This gear turns the steered wheel of an automatic truck by running round a fixed toothed ring with 100 outer teeth of module 3 and 20° pressure angle. The centres are 177 mm apart. It sits on a gearmotor shaft of 20 mm with a 6 mm key, 43.5 mm long from its shoulder to its end, which has an M8 thread. Measured from that shoulder, the ring's teeth reach from 19 to 49 mm, and the motor's mounting plate ends at 14. Motor and gear go in together through an 80 mm hole in that plate. The shaft gives 57 N m, and 114 at peak, in both directions. 60 a year.

The centre distance fixes 18 teeth, which is just enough to avoid undercut at 20°. The tip circle of 60 mm passes the 80 mm hole.

A 38 mm hub, 17 mm long, lifts the teeth 3 mm clear of the mounting plate. The 27 mm toothed face then overlaps the ring by 25 mm. In all the gear is 44 mm long, 0.5 more than the shaft, so a washer under the M8 screw clamps the gear and not the shaft's end.

At 57 N m the tooth force is 57/0.027 = 2.1 kN. Over 25 mm that bends a tooth to about 90 MPa, and twice that at peak, which suits 42CrMo4. The gear is turned, broached and hobbed. The teeth are induction hardened, and the bore is ground afterwards. They are cut 0.2 mm thin for backlash.

The part in CadQuery (millimetres):

```python
"""Steering pinion."""

import math
import cadquery as cq

MODULE = 3
PINION_TEETH = 18
BACKLASH = 0.2
SERVO_SHAFT = 20
KEY_W = 6
KEY_TO = 12.8
PINION_LOW, PINION_HUB, PINION_FACE, PINION_TOP = 306, 38, 27, 350


def polar(radius, angle):
    return (radius * math.cos(math.radians(angle)), radius * math.sin(math.radians(angle)))


def teeth(count, z):
    """Involute spur teeth of 20 degrees, with one tooth on +x."""
    pitch, pressure = MODULE * count / 2, math.radians(20)
    base, root, tip = pitch * math.cos(pressure), pitch - 1.25 * MODULE, pitch + MODULE
    involute = lambda angle: math.tan(angle) - angle
    half = lambda r: math.degrees((math.pi * MODULE / 2 - BACKLASH) / (2 * pitch) + involute(pressure) - involute(math.acos(min(base / r, 1))))
    start = max(base, root)
    radii = [start + (tip - start) * f for f in (0, 0.15, 0.4, 0.7, 1)]
    wheel = cq.Workplane("XY", origin=(0, 0, z)).moveTo(*polar(root, -half(start)))
    for k in range(count):
        middle, following = 360 * k / count, 360 * (k + 1) / count
        rising = [polar(r, middle - half(r)) for r in radii]
        falling = [polar(r, middle + half(r)) for r in reversed(radii)]
        if base > root:
            wheel = wheel.lineTo(*rising[0])
        wheel = (
            wheel.spline(rising[1:], includeCurrent=True)
            .threePointArc(polar(tip, middle), falling[0])
            .spline(falling[1:], includeCurrent=True)
        )
        if base > root:
            wheel = wheel.lineTo(*polar(root, middle + half(base)))
        wheel = wheel.threePointArc(polar(root, (middle + following) / 2), polar(root, following - half(start)))
    return wheel.close()


high = PINION_TOP - PINION_LOW
hub = cq.Workplane("XY").circle(PINION_HUB / 2).extrude(high - PINION_FACE)
bore = cq.Workplane("XY").circle(SERVO_SHAFT / 2).extrude(high)
keyway = cq.Workplane("XY").box(KEY_TO, KEY_W, high, centered=(False, True, False))

pinion = (
    teeth(PINION_TEETH, high - PINION_FACE)
    .extrude(PINION_FACE)
    .union(hub)
    .cut(bore)
    .cut(keyway)
)

result = pinion
```
